Please design the cover for the air inlet in a farm robot's nose. A fan further in draws up to 135 m³/h through it, and twigs and leaves should stay out. The inlet is in a flat, painted 2 mm aluminium face that slopes back underneath, so rain doesn't fall on it directly, but mud and hands reach it.

Measure v down the face from its top edge, and u from the centreline. The face is 622 wide and 188 long. The opening is a trapezium, 284 wide at v 60 and 172 wide at v 122. Four 4.5 mm holes are waiting at u ±165, v 49 and u ±82, v 133. The front should show no screw heads. Twenty a year.

A flat plate is enough, so this is one laser-cut blank of 2 mm aluminium 5052, the same metal as the face it lies on. Its outline follows the opening and overlaps it by 22 mm above and below: 390 wide at v 38, narrowing to 190 at v 144.

Air passes through six rows of two slots, each 5 mm high, which stops twigs. The slots shorten from 120 to 70 mm to stay inside the tapering opening. Between rows 5 mm of metal remains, and an 8 mm web runs down the middle. Together the slots give about 56 cm², so 135 m³/h (0.0375 m³/s) enters at 6.7 m/s.

Four 4 mm holes take pressed-in M4 studs that pass through the waiting holes. The nuts are then inside and the front stays smooth.

Square edges are sharp as the laser leaves them, and hands reach them. So the front edges of the outline and the slots are broken by 0.3 mm, before the studs go in.

The model, in build123d:

```python
"""Grille."""

from build123d import *

GRILLE_TOP, GRILLE_LOW, GRILLE_WIDE, GRILLE_NARROW, GRILLE_T = 38, 144, 390, 190, 2  # top and low are measured down the face, along y
GRILLE_STUDS = [(side * x, v) for side in (-1, 1) for x, v in ((165, GRILLE_TOP + 11), (82, GRILLE_LOW - 11))]
EDGE_BREAK = 0.3  # on the front edges, which hands reach
DOWN = (Align.CENTER, Align.CENTER, Align.MAX)
SIDES = (-1, 1)


def mirrored(half):
    """A whole outline from its right half."""
    return [*half, *[(-p[0], *p[1:]) for p in reversed(half) if p[0]]]


def outline(points, plane=Plane.XY):
    """A closed outline. A third number rounds that corner or, if it is negative, chamfers it."""
    area = sum(a[0] * b[1] - a[1] * b[0] for a, b in zip(points, [*points[1:], points[0]]))
    with BuildSketch() as sketch:
        Polygon(*[p[:2] for p in points[:: 1 if area > 0 else -1]], align=None)
        for u, v, size in (p for p in points if len(p) > 2 and p[2]):
            (fillet if size > 0 else chamfer)(sketch.vertices().sort_by_distance((u, v, 0))[0], abs(size))
    return plane * sketch.sketch


def drill(places, d, depth):
    if places:
        with Locations(*places):
            Cylinder(d / 2, depth, align=DOWN, mode=Mode.SUBTRACT)


def grille_outline(inset):
    return mirrored([(GRILLE_WIDE / 2 - 2.4 * inset, GRILLE_TOP + inset, 4), (GRILLE_NARROW / 2 - 0.4 * inset, GRILLE_LOW - inset, 4)])


with BuildPart() as grille:
    with BuildSketch():
        add(outline(grille_outline(0)))
        for k in range(6):  # air inlets
            length = 120 - 10 * k
            with Locations(*[(side * (length / 2 + 4), GRILLE_TOP + 28 + 10 * k) for side in SIDES]):
                SlotOverall(length, 5, mode=Mode.SUBTRACT)
    extrude(amount=GRILLE_T)
    chamfer(grille.edges().group_by(Axis.Z)[-1], EDGE_BREAK)  # outline and slots; the stud holes stay square
    drill([(u, v, GRILLE_T) for u, v in GRILLE_STUDS], 4, GRILLE_T)

result = grille.part
```
